- Job: catch the button on a radio microphone's back as it slides down, and carry it. 5,000 a year, handled daily.
- Button: neck 9 mm across, 2 mm long; head 19 × 2.3 mm.
- Datum: upper screw axis, on a flat steel plate. Its flat reaches 17.4 mm left, 17.6 right, 6.7 up and 46.8 down.
- A leaf spring 0.25 mm thick and 23 mm wide lies between this part and the plate at the datum, down to 5.3 mm below. An eyelet joins them: barrel 4.5 mm, 90° funnel under its rim. A 3.4 mm hole in the spring, 7.5 mm left, is there to key it.
- The spring's free tip stands 9.9 mm off the plate, 22.8 mm down; it must be held back 0.5 mm.
- The button's axis rests 20.9 mm down.
- Lower screw: 40.5 mm down, 90° head, 6.5 mm across.
- Holes in the plate: 6.2 mm at the datum, 4 mm at 7.5 mm left of it, 5.3 mm at the lower screw.
- Loads at the neck: 100 N down or inward, 50 N outward.

A short neck calls for a thin face: 1 mm of steel leaves 1 mm of play. One strip, bent four times, makes a bridge whose face lies 9.4 mm off the plate and holds the spring's tip back 0.5 mm. The top tab sits 0.25 mm higher than the bottom one, to make room for the spring.

The head enters through a 22 mm opening. Round shoulders lead the neck into a 10 mm slot that ends 25.4 mm below the datum, which puts the button's axis at 20.9 mm.

Inward, 100 N gives about 600 Nmm beside the slot's end, where 18.5 mm of metal remains: 194 MPa, or about 260 MPa if the push is centred on the button (750 Nmm on 17.2 mm of metal). Cold-rolled DC01 in temper C340 may yield at 250 MPa, which is too little; the strip must be temper C390, which yields at 310 MPa or more, with the bends laid across its grain.

A progressive die suits the many small features. It coins 90° seats 0.6 mm deep for funnel and screw head, and half-shears a 3.2 mm peg that keys the spring. Chrome takes the rubbing of the button.

The part in CadQuery (millimetres):

```python
"""Holder: origin on the upper screw's axis, on the back of the top tab, 0.25 mm in front of the plate; y up, z forward."""

import cadquery as cq
from math import cos, dist, radians, sin, tan

SCREW_PITCH = 40.5
HEAD_D = 6.5
EYELET_D = 4.5
EYELET_HOLE_D = EYELET_D + 0.2
HOLDER_T, HOLDER_BEND_R = 1, 1
TOP_Y, KNEE_Y, HEEL_Y, FOOT_Y = 4.8, -5.2, -35.3, -45.3  # top edge, first and last bend, bottom edge
BRIDGE_H, STEP_ANGLE = 9.4, 64  # from the plate to the back of the raised face
TOP_W, TAPER, TOP_R = 36, 8, 7.5  # the blank over its sharp top corners; it narrows evenly
ENTRY_W, ENTRY_R, ENTRY_START = 22, 0.5, 3.3  # the entry starts so far down the upper step
SLOT_W, SHOULDER_R = 10, 5.4  # for the usual microphone button: neck 9, head 19 x 2.3
MOUTH_Y, SEAT_Y = -10, -20.4
PEG_X, PEG_D, PEG_H = -7.5, 3.2, 0.4
SINK_DEPTH = 0.6  # coined seats for the eyelet's funnel and the lower screw's head
TAB_SINK_D, FOOT_HOLE_D = EYELET_HOLE_D + 2 * SINK_DEPTH, HEAD_D - 2 * SINK_DEPTH
SPRING_T = 0.25
RISE = BRIDGE_H - SPRING_T  # from the top tab to the raised face


def down(start, length, angle):
    """The point (y, z) so far down the strip, leaning forward by the angle."""
    return start[0] - length * cos(radians(angle)), start[1] + length * sin(radians(angle))


UPPER_STEP, LOWER_STEP = (rise / sin(radians(STEP_ANGLE)) for rise in (RISE, BRIDGE_H))
KNEE, HEEL = (KNEE_Y, HOLDER_T / 2), (HEEL_Y, HOLDER_T / 2 - SPRING_T)
BROW, CHIN = down(KNEE, UPPER_STEP, STEP_ANGLE), down(HEEL, -LOWER_STEP, -STEP_ANGLE)
HOLDER_PATH = [(TOP_Y, KNEE[1]), KNEE, BROW, CHIN, HEEL, (FOOT_Y, HEEL[1])]


def half_widths():
    """Half the holder's width at each point of its path."""
    halves = [TOP_W / 2]
    for a, b in zip(HOLDER_PATH, HOLDER_PATH[1:]):
        halves.append(halves[-1] - dist(a, b) * tan(radians(TAPER)))
    return halves


# the bridge, from the side
mitre = HOLDER_T / 2 * tan(radians(STEP_ANGLE / 2))
shifts = [0, mitre, mitre, -mitre, -mitre, 0]
front = [(y + shift, z + HOLDER_T / 2) for (y, z), shift in zip(HOLDER_PATH, shifts)]
back = [(y - shift, z - HOLDER_T / 2) for (y, z), shift in zip(HOLDER_PATH, shifts)]
holder = cq.Workplane("YZ").polyline(front + back[::-1]).close().extrude(TOP_W / 2, both=True)
for corners, radius in (
    ((front[1], back[2], back[3], front[4]), HOLDER_BEND_R),  # inside of the bends
    ((back[1], front[2], front[3], back[4]), HOLDER_BEND_R + HOLDER_T),  # outside
):
    for corner in corners:
        holder = holder.edges("|X").edges(cq.selectors.NearestToPointSelector((0, *corner))).fillet(radius)

# and from the front
edge = [(half, y) for half, (y, z) in zip(half_widths(), HOLDER_PATH[:-1])]
side = [(-x, y) for x, y in edge[::-1]] + edge
outline = (
    cq.Workplane("XY")
    .polyline(side)
    .threePointArc((0, FOOT_Y), side[0])
    .close()
    .extrude(2 * RISE, both=True)
    .edges("|Z")
    .edges(">Y")
    .fillet(TOP_R)
)
holder = holder.intersect(outline)

# entry for the button's head
entry_h = UPPER_STEP - ENTRY_START - HOLDER_T
entry = (
    cq.Workplane("XY")
    .box(ENTRY_W, entry_h, 2 * HOLDER_T)
    .edges("|Z")
    .fillet(ENTRY_R)
    .translate((0, -ENTRY_START - entry_h / 2, 0))
    .rotate((0, 0, 0), (1, 0, 0), -STEP_ANGLE)
    .translate((0, *KNEE))
)
holder = holder.cut(entry)

# shoulders and slot for its neck
slot_l = MOUTH_Y - SEAT_Y
neck = cq.Workplane("XY", origin=(0, MOUTH_Y - slot_l / 2, BROW[1])).box(SLOT_W, slot_l, 4 * HOLDER_T)
seat = cq.Workplane("XY", origin=(0, SEAT_Y, BROW[1])).circle(SLOT_W / 2).extrude(2 * HOLDER_T, both=True)
slot = (
    cq.Workplane("XY", origin=(0, MOUTH_Y + 1.5 * HOLDER_T, BROW[1]))
    .box(ENTRY_W, 3 * HOLDER_T, 4 * HOLDER_T)
    .edges("|Z")
    .fillet(ENTRY_R)
    .union(neck)
    .edges("|Z")
    .edges(
        cq.selectors.BoxSelector(
            (-SLOT_W / 2 - 0.1, MOUTH_Y - 0.1, BROW[1] - HOLDER_T),
            (SLOT_W / 2 + 0.1, MOUTH_Y + 0.1, BROW[1] + HOLDER_T),
        )
    )
    .fillet(SHOULDER_R)
    .union(seat)
)
holder = holder.cut(slot)

holder = (
    holder.copyWorkplane(cq.Workplane("XY", origin=(0, 0, HOLDER_T)))
    .cskHole(EYELET_HOLE_D, TAB_SINK_D, 90)
    .copyWorkplane(cq.Workplane("XY", origin=(0, -SCREW_PITCH, HOLDER_T - SPRING_T)))
    .cskHole(FOOT_HOLE_D, HEAD_D, 90)
)

# half-sheared peg that keys the spring
peg = cq.Workplane("XY", origin=(PEG_X, 0, 0)).circle(PEG_D / 2).extrude(PEG_H, both=True)
holder = holder.union(peg)
# its pit
holder = holder.copyWorkplane(cq.Workplane("XY", origin=(PEG_X, 0, HOLDER_T))).hole(PEG_D, PEG_H)

result = holder
```
